A pusher propeller has to be fixed to a plain motor shaft with no flat or key, and come off again undamaged. This piece joins the two. Distances run aft from the motor's end face.

- Shaft: 6 mm across, ends at 22 mm.
- A loose drive cone surrounds the piece. Its bore narrows from 12.67 mm at 9 mm to 9.2 mm at 19.4 mm, then stays straight to 27 mm.
- The propeller's yoke, bored 8.03 mm, lies from 27 to 37 mm, followed by a 1.6 mm washer.
- A spinner nut, M8 x 1.25 left-hand, with 14 mm of thread, draws everything together.
- Torque: 0.9 N m steady, 1.3 N m peak, at 7,400 rpm. It must run true.
- 40 a year.

Set screws would mark the shaft and push the propeller off centre. A split taper grips all round and stays true. Bore, taper and thread share one axis, so I turn the piece from 7075 aluminium and then mill the slits.

The taper falls from 13 to 9 mm over 12 mm, to match the cone. Two crossed slits, 1 mm wide and 16 mm deep, make four jaws. The bore is 17 mm deep and takes 16 mm of shaft. Behind it a solid 8 mm stud centres the yoke and carries the left-hand thread. The thread begins 2 mm inside the yoke, so the nut can always pull tight.

With friction of 0.15, a pull of 940 N grips the shaft with 1.3 N m. Tightening the nut to 3 N m gives about 1,900 N and doubles that. The neck, 9 mm outside and 6 inside, has 29 mm² left between the slits and then sees 65 MPa from the pull alone. The propeller's thrust pushes the cone further onto the taper.

The slits must run past the taper. The cone bears on the piece up to 13.4 mm from its front face, so slits of 12 mm would leave the last 1.4 mm a closed ring. If the bore is 0.02 mm loose on the shaft, closing that ring would take about 3,000 N of the 5,800 N squeeze, and the doubled grip would be lost. At 16 mm the jaws bend instead. Each has a second moment of area of 1.5 mm⁴ at the neck, and the cone ends 2.6 mm from its root. Closing all four by 0.01 mm there takes 4 x 3 x 71,000 x 1.5 x 0.01 / 2.6³ = 730 N. That is 182 N a jaw, and bends its root, whose outside lies 0.95 mm from the middle of the bending, with 182 x 2.6 x 0.95 / 1.5 = 300 MPa. With the pull's 65 MPa that makes 365 MPa, and 7075 in the T6 temper yields at about 500. That leaves about 5,070 N on the shaft, which holds 2.3 N m against the peak of 1.3 N m.

The model, in CadQuery:

```python
"""Collet. Z points aft from its front face, which lies 6 mm aft of the motor's end face."""

import cadquery as cq

root_edge = 775
mount_t = 3
motor_length = 62
shaft_d = 6
shaft_out = 22
collet_start, collet_d, collet_land, collet_cone, collet_neck, collet_slit, collet_slit_depth = 846, 13, 2, 12, 9, 1, 16  # the slits run past the drive cone's taper
stud_d = 8
stud_end = 891
motor_y = root_edge + mount_t
collet_bore = motor_y + motor_length + shaft_out + 1 - collet_start
collet_length = stud_end - collet_start
collet_profile = ((collet_d / 2, 0), (collet_d / 2, collet_land), (collet_neck / 2, collet_land + collet_cone), (collet_neck / 2, collet_bore + 1), (stud_d / 2, collet_bore + 1.5),
                  (stud_d / 2, collet_length - 0.9), (stud_d / 2 - 0.9, collet_length))

slit = cq.Workplane("XY").box(20, collet_slit, collet_slit_depth, centered=(True, True, False))

collet = (
    cq.Workplane("XZ")
    .polyline([(0, 0), *collet_profile, (0, collet_length)])
    .close()
    .revolve(360, (0, 0, 0), (0, 1, 0))
    .cut(cq.Workplane("XY").circle(shaft_d / 2).extrude(collet_bore))
    .cut(slit)
    .cut(slit.rotate((0, 0, 0), (0, 0, 1), 90))
)

result = collet
```
